- Links a crank to an equal 12 mm lever that tilts a robot's tail fin.
- Datum: crank pin at mid stroke; x aft.
- The lever's pin is at x 181 and 22.2 mm to the left, looking forward. Both pins are 4 mm, parallel and horizontal, in slots 4.35 mm wide.
- Flanged plastic bushes, 5.5 mm outside with 0.5 mm flanges, enter each eye from both sides.
- Both arms swing up to 40 degrees each way, raising the rod by 2.8 mm.
- From x 35 to 43 it passes a window 12 mm wide and 13 mm high, centred 3.5 mm inward of the crank pin at pin height.
- A hub of 6.5 mm radius lies 12 mm above the lever's pin at mid stroke.
- The crank's slot lies between two discs of 16.5 mm radius, round a core of 4.25 mm radius, centred 12 mm above the crank pin at mid stroke.
- Force: 400 N, push or pull. Fresh and sea water.
- 30 a year.

Sideways room is tight and the pins are 22.2 mm out of line, so the rod is a 3.04 mm strip of 316 with two bends of about 9 degrees. The blank is laser cut and bent. Its eyes are drilled and reamed only afterwards, so that bending can't spoil their spacing. With the bushes' flanges each eye measures 4.04 mm, leaving 0.3 mm of end play.

The shank is 6.5 mm high but reaches only 2 mm above the pins' line. At 40 degrees it passes the hub with 0.7 mm to spare; a centred shank would hit it.

At the first bend the force runs 2.8 mm beside the strip. For 400 N, sideways bending gives 112 MPa, vertical offset 23 and direct load 20: about 155 MPa, and near 170 in push as the rod bows, against a yield of 205. Buckling starts near π² × 193,000 × 15.2 / 181² = 880 N.

CAD program (build123d, mm):

```python
"""Push rod. Two slight bends bring it from the crank to the lever.

x and z start at the crank pin, with z up, but y starts at the lever's eye: the crank's eye is at y 22.2.
"""

from collections import namedtuple
from build123d import *

CRANK_X, FLUKE_X = 61, 242  # axes of the crank and of the tail fin's hinge, from one point ahead of both
SHEET, BEND_R = 3.04, 4  # thickness of the strip, and inside radius of its bends
Servo = namedtuple("Servo", "reach nose wide deep disc proud circle thread holes outlet sides")  # its first side has the horn, a second one the idler
SMALL_SERVO = Servo(35, 11.5, 28.5, 34, 19, 2, 14, 2.5, (20, 22), -25, (1,))
FLUKE_SERVO_Y = -6
EYE_R = 4.5
ROD_BUSH = (4, 5.5, 2, 9)
ROD_WIDE = 6.5
ROD_FLATS = (23, 16)
CLEVIS = (4.35, 4.5)
CRANK_CHEEK = 7
HORN_Y = FLUKE_SERVO_Y + SMALL_SERVO.deep / 2 + SMALL_SERVO.proud
ROD_LONG, ROD_OFFSET = FLUKE_X - CRANK_X, HORN_Y + CRANK_CHEEK + CLEVIS[0] / 2


def facing(origin, way, along=None):
    """A place whose Z points that way."""
    way = Vector(way).normalized()
    along = Vector(along or ((1, 0, 0) if abs(way.X) < 0.9 else (0, 1, 0)))
    return Plane(origin, x_dir=along - way * along.dot(way), z_dir=way).location


def cut(*shapes):
    add([s for group in shapes for s in (group if isinstance(group, list) else [group])], mode=Mode.SUBTRACT)


def turned(*corners):
    """The half section of a round piece, from diameters and heights."""
    return Face(Wire.make_polygon([(d / 2, 0, z) for d, z in corners]))


Drilled = namedtuple("Drilled", "at along d depth tap tap_depth sink ream pitch", defaults=(0, 0, 0, 0, 0))


def reamed(at, along, size, depth):
    return Drilled(at, along, round(size - 0.2, 1), depth + 1, ream=round(size, 2))


def drill(holes):
    """Drilled holes with their points, threads and countersinks."""
    tools = []
    for h in holes:
        d = h.ream or h.d
        mouth = [(h.tap, 0), (h.tap, -h.tap_depth), (d, -h.tap_depth)] if h.tap else [(h.sink, 0), (d, (d - h.sink) / 2)] if h.sink else [(d, 0)]
        tools.append(Solid.revolve(turned((0, 0), *mouth, (d, -h.depth), (0, -h.depth - 0.3 * h.d)), 360, Axis.Z).moved(facing(h.at, -Vector(h.along))))
    cut(tools)


ROD_HOLES = [reamed((x, y + SHEET / 2, 0), (0, -1, 0), ROD_BUSH[1], SHEET) for x, y in ((0, ROD_OFFSET), (ROD_LONG, 0))]


def rod_outline(length):
    """The shank lies low on its eyes, to clear the hub above the lever's pin."""
    with BuildSketch() as outline:
        with Locations((0, -EYE_R)):
            Rectangle(length, ROD_WIDE, align=(Align.MIN, Align.MIN))
        with Locations((0, 0), (length, 0)):
            Circle(EYE_R)
    return outline.sketch


with BuildPart() as rod:
    with BuildSketch():
        with BuildLine() as middle:
            FilletPolyline((-2 * EYE_R, ROD_OFFSET), (ROD_FLATS[0], ROD_OFFSET), (ROD_LONG - ROD_FLATS[1], 0), (ROD_LONG + 2 * EYE_R, 0), radius=BEND_R + SHEET / 2)
        add(Face(middle.wire().offset_2d(SHEET / 2)))
    extrude(amount=2 * EYE_R, both=True)
    extrude(Plane.XZ * rod_outline(ROD_LONG), 2 * ROD_OFFSET, both=True, mode=Mode.INTERSECT)
    drill(ROD_HOLES)

result = rod.part
```
